Two belt idlers turn in a robot's lifting column, each on one of these pieces, so 120 are needed a year. Measured from the idler's middle, two bearings of 12 mm bore sit at 5 to 11 mm on each side, flush with the idler's ends, the column's walls stand from 55 to 63 mm, and side plates close off the lower piece's holes outside. The lower piece rests in 12.1 mm holes in the walls under a steady 1,260 N; the upper one can move in slots and is drawn up against as much as 1,900 N by two M5 screws, 30 mm to each side of the middle, and both go in sideways through the walls with the idler already in place.

One piece should serve both places, so it is a plain 12 mm pin, 125.6 long, which leaves the lower one 0.4 of end play between the side plates. Two M5 threads across it, 60 apart, take the upper one's screws; the lower one simply has them too.

Bending decides the steel. The lower pin is held far out in the walls, and at a cross hole 630 N × 29 mm acts on a section of about 66 mm³: 280 MPa. Mild steel would yield, so I use 42CrMo4, hardened and ground for the bearings.

The idler is kept in the middle by circlips in grooves only 0.25 deep, starting 11 from the centre. An E-clip's groove, down to 9, would double the stress there. The ends are chamfered by 0.5 to enter bearings and circlips.

CAD program (build123d, mm):

```python
"""Pulley axle."""

import math
from collections import namedtuple
from build123d import *

RIGHT = (1, 0, 0)
SIDES = (-1, 1)
Metric = namedtuple("Metric", "pitch hole counterbore head height key")
METRIC = {3: Metric(0.5, 3.4, 6.5, 5.5, 3, 2.5), 4: Metric(0.7, 4.5, 8, 7, 4, 3), 5: Metric(0.8, 5.5, 10, 8.5, 5, 4),
          6: Metric(1, 6.6, 11, 10, 6, 5), 8: Metric(1.25, 9, 15, 13, 8, 6), 10: Metric(1.5, 11, 18, 16, 10, 8),
          12: Metric(1.75, 13.5, 20, 18, 12, 10), 14: Metric(2, 15.5, 24, 21, 14, 12), 16: Metric(2, 17.5, 26, 24, 16, 14),
          20: Metric(2.5, 22, 33, 30, 20, 17)}
LEAD_IN = 0.5
CHANNEL_U = 63
PULLEY_W = 22
AXLE_D = 12
TENSION_PITCH = 60
AXLE_END_PLAY = 0.4  # between the side plates
CIRCLIP_GROOVE = 11.5
CIRCLIP_GROOVE_W = 1.1


def facing(way, points):
    """A place at each point, with its z along way."""
    return [Plane(origin=p, z_dir=way).location for p in points]


def around(centre, width):
    return centre - width / 2, centre + width / 2


UNDER = (Align.CENTER, Align.CENTER, Align.MAX)
CUT = Mode.SUBTRACT


def thread(places, d, depth, pitch=None, blind=True):
    """Tapped holes; a blind one is drilled three pitches deeper."""
    pitch = pitch or METRIC[d].pitch
    with Locations(*places):
        Cylinder(d / 2, depth, align=UNDER, mode=CUT)
        if blind:
            Cylinder(math.ceil((d - pitch) * 10 - 1e-6) / 20, depth + 3 * pitch, align=UNDER, mode=CUT)


def draw_outline(corners):
    """A polygon; a third size rounds its corner."""
    with BuildSketch() as outline:
        Polygon(*[c[:2] for c in corners], align=None)
        for a, b, radius in (c for c in corners if len(c) == 3):
            fillet(outline.vertices().sort_by_distance((a, b, 0))[0], radius)
    return outline.sketch


def turned(profile, mode=Mode.ADD):
    """An outline of (radius, z), revolved about z."""
    with BuildPart() as body:
        with BuildSketch(Plane.XZ):
            add(draw_outline(profile))
        revolve(axis=Axis.Z)
    add(body.part, mode=mode)


def grooved_pin(d, length, root, grooves):
    with BuildPart() as pin:
        Cylinder(d / 2, length)
        chamfer(pin.edges().filter_by(GeomType.CIRCLE), LEAD_IN)
        for z in grooves:
            turned([(root / 2, z[0]), (d, z[0]), (d, z[1]), (root / 2, z[1])], CUT)
    return pin.part


grooves = [(s * PULLEY_W / 2, s * (PULLEY_W / 2 + CIRCLIP_GROOVE_W)) for s in SIDES]
with BuildPart() as axle:
    add(grooved_pin(AXLE_D, 2 * CHANNEL_U - AXLE_END_PLAY, CIRCLIP_GROOVE, grooves))
    thread(facing(RIGHT, [(AXLE_D / 2, 0, z) for z in around(0, TENSION_PITCH)]), 5, AXLE_D, blind=False)

result = axle.part
```
